The owner lifts a pool robot by this bar. It joins two float housings, and each takes one end of it in a deep socket for a section of 30 mm wide by 32 mm high with 9 mm corners. The socket floors lie 180 mm apart, and about 115 mm stay free for the hand.

Each floor is 3 mm thick and has two 3.9 mm holes, 9.5 mm above and below the bar's centre, for 3.5 x 16 mm thread-forming screws. Two 3 mm vents, 8.5 mm to the side and 8.5 mm up or down from the centre, let water through the floor; the bar must not trap air.

A pull of 300 N in the middle reaches the arms 167 mm to either side, so the bar sees 25 N m. It lives in sun and chlorinated water. Volume: 20,000 a year.

The section is the same from end to end, so I extrude it and saw it to 180 mm. A die costs far less than a mould, and a long hollow bar would need a long core. ASA keeps its strength and colour in the sun.

The outside follows the sockets: 30 x 32 mm with 9 mm corners, which also suits a hand. The wall is 2.5 mm. With its screw ports the section has about 2,600 mm³ against bending, so 25 N m gives some 10 MPa, well below what ASA stands.

The screws need thread at both ends, and an extrusion can bring that along. Two round ports of 7.2 mm with 2.8 mm holes run the whole length, 9.5 mm above and below the centre, each tied to the nearest wall. The screws reach 13 mm into them. Beside the ports the hollow is open to the vents, but as drawn the bar still traps air, which the brief forbids. The vents reach 10 mm above the centre and the hollow 13.5 mm, so with the bar level about 8 ml stays above them. The port holes keep air too: a screw shuts each end, and the 154 mm between the screws, at 6.2 mm², hold about 1 ml in each. Together that lifts by 10 g.

Two things must change. Two 4 mm holes must go straight down through the bar, 50 mm from its middle and 6 mm to either side of its centre line, clear of the ports, so that the air leaves at the top. The bar sees 17.6 N m there, or 7 MPa, and some 20 MPa at the holes' edges, about half of what ASA stands. And the die must open each port to the hollow by a 2 mm slit along its side, as is common in extruded screw ports; the screws keep three quarters of their thread.

The part in FreeCAD (millimetres):

```python
"""Grip bar, drawn on end: z runs along it from its middle, x is its width and y its height."""

import FreeCAD as App
import Part
from FreeCAD import Vector

WALL = 2.5
PILOT = {2.9: 2.3, 3.5: 2.8, 4.2: 3.3}  # cored holes for thread-forming screws, ISO 7049
BOSS = {2.9: 6, 3.5: 7.2, 4.2: 8.4}
GRIP_W = 30
GRIP_H = 32
GRIP_R = 9
GRIP_HALF = 90
GRIP_PORT = 9.5
SIDES = (-1, 1)


def rounded_bar(width, height, radius):
    box = Part.makeBox(width, height, 2 * GRIP_HALF, Vector(-width / 2, -height / 2, -GRIP_HALF))
    corners = [e for e in box.Edges if e.BoundBox.ZLength > GRIP_HALF]
    return box.makeFillet(radius, corners)


def screw_boss(side):
    r = BOSS[3.5] / 2
    top = GRIP_PORT + 5  # runs into the wall
    a = Vector(-side * r, side * GRIP_PORT, -GRIP_HALF)
    b = Vector(0, side * (GRIP_PORT - r), -GRIP_HALF)
    c = Vector(side * r, side * GRIP_PORT, -GRIP_HALF)
    d = Vector(side * r, side * top, -GRIP_HALF)
    e = Vector(-side * r, side * top, -GRIP_HALF)
    wire = Part.Wire([
        Part.Arc(a, b, c).toShape(),
        Part.LineSegment(c, d).toShape(),
        Part.LineSegment(d, e).toShape(),
        Part.LineSegment(e, a).toShape(),
    ])
    return Part.Face(wire).extrude(Vector(0, 0, 2 * GRIP_HALF))


bar = rounded_bar(GRIP_W, GRIP_H, GRIP_R)
bar = bar.cut(rounded_bar(GRIP_W - 2 * WALL, GRIP_H - 2 * WALL, GRIP_R - WALL))
bar = bar.multiFuse([screw_boss(side) for side in SIDES]).removeSplitter()
for side in SIDES:
    bar = bar.cut(Part.makeCylinder(PILOT[3.5] / 2, 2 * GRIP_HALF, Vector(0, side * GRIP_PORT, -GRIP_HALF)))

result = bar
Part.show(result)
```
